The mast of a lunar rover folds about a horizontal axis, turned by a drive that lies along this axis. Design the bracket that carries the drive on the deck.

Datum: the centre of the drive's rear face, x along the axis toward the mast, z up.

- Drive: 139 mm long, up to 146 mm across, extending toward +x. Its rear face has a pilot 21.96 mm across and 2 mm high, and six M6 threads on a 113 mm circle, the first 30 degrees from y.
- A 6 mm cable enters the drive through the middle of this face.
- Deck plate: top face at z = -125.5, M6 threads at x = 42, 82 and 122, y = ±56.
- Peak torque about x: 540 N m, either way. The mast's output end also puts about 160 N of weight on the drive, 139 mm from the datum.
- Two brackets a year, used in vacuum.

An L does the job: an upright for the drive's face and a foot that runs 134 mm under the drive toward the mast, almost to the weight it carries. At two a year I mill it from a block of 6061, with no weld to pull the drive's seat out of true.

Both legs are 12 mm thick and 136 mm wide. The torque acts in the plane of the upright, which is stiff that way: 540,000 / 36,992 = 15 MPa. It enters the foot at one end, before all the screws, so the first pair takes nearly the whole couple: 540 / 0.112 = 4,800 N each, which a tightened M6 still bears. On the way there it twists the foot: 540,000 / (0.315 × 136 × 12²) = 88 MPa in shear, where 6061-T6 yields at about 160.

The inside corner has a 28 mm radius. It stiffens the joint against the overhanging weight and still ends short of the first screw head, which begins at x = 37. The upright's top is round about the axis, with a 68 mm radius, and leaves metal outside the screw circle. The 22 mm pilot bore goes right through and lets the cable in.

The part in FreeCAD (millimetres):

```python
"""Mast mount. The origin is the rear face of the mast's drive, which lies along x."""

import math
import FreeCAD as App
import Part
from FreeCAD import Vector

CLEARANCE = {2: 2.4, 2.5: 2.9, 3: 3.4, 4: 4.5, 5: 5.5, 6: 6.6, 8: 9, 10: 11}
LEAD = 0.5  # lead-in chamfer

REAR_PCD, REAR_SCREW, REAR_COUNT = 113, 6, 6
REAR_PILOT = 22
DECK_Z = 568
DECK_T = 1.5
MAST_DECK_T = 10
HINGE_Z = 705
MAST_MOUNT_T, MAST_MOUNT_BASE, MAST_MOUNT_HALF = 12, 134, 68
MAST_MOUNT_SCREWS = [(x, y) for x in (42, 82, 122) for y in (-56, 56)]
BEND = 28  # inside radius between the wall and the foot


def circle_of(pcd, count):
    first = 180 / count
    return [(pcd / 2 * math.cos(a), pcd / 2 * math.sin(a)) for a in (math.radians(first + 360 * k / count) for k in range(count))]


def rear_seat(thickness):
    """What a piece needs to carry a drive by its end cap: pilot bore and screw holes. The face at x = 0 looks at the drive."""
    along = Vector(1, 0, 0)
    r = REAR_PILOT / 2
    tools = [
        Part.makeCylinder(r, thickness, Vector(-thickness, 0, 0), along),
        Part.makeCone(r, r + LEAD, LEAD, Vector(-LEAD, 0, 0), along),
    ]
    for y, z in circle_of(REAR_PCD, REAR_COUNT):
        tools.append(Part.makeCylinder(CLEARANCE[REAR_SCREW] / 2, thickness, Vector(-thickness, y, z), along))
    return tools


MOUNT_DROP = HINGE_Z - DECK_Z - DECK_T - MAST_DECK_T

t, half = MAST_MOUNT_T, MAST_MOUNT_HALF
foot = t - MOUNT_DROP  # top of the foot

# Round-topped outline, seen along x
sides = Part.makePolygon([
    Vector(-t, -half, 0),
    Vector(-t, -half, -MOUNT_DROP),
    Vector(-t, half, -MOUNT_DROP),
    Vector(-t, half, 0),
])
crown = Part.Arc(Vector(-t, half, 0), Vector(-t, 0, half), Vector(-t, -half, 0)).toShape()
mount = Part.Face(Part.Wire(sides.Edges + [crown])).extrude(Vector(t + MAST_MOUNT_BASE, 0, 0))

# Room in front of the wall and above the foot
y0 = -half - 1
end, top = MAST_MOUNT_BASE + 1, half + 1
k = BEND * (1 - math.sqrt(0.5))
bend_start = Vector(0, y0, foot + BEND)
bend_end = Vector(BEND, y0, foot)
bend = Part.Arc(bend_start, Vector(k, y0, foot + k), bend_end).toShape()
rest = Part.makePolygon([
    bend_end,
    Vector(end, y0, foot),
    Vector(end, y0, top),
    Vector(0, y0, top),
    bend_start,
])
room = Part.Face(Part.Wire([bend] + rest.Edges)).extrude(Vector(0, 2 * (half + 1), 0))
mount = mount.cut(room)

for tool in rear_seat(t):
    mount = mount.cut(tool)
for x, y in MAST_MOUNT_SCREWS:
    mount = mount.cut(Part.makeCylinder(CLEARANCE[6] / 2, t, Vector(x, y, -MOUNT_DROP)))

result = mount.removeSplitter()
Part.show(result)
```
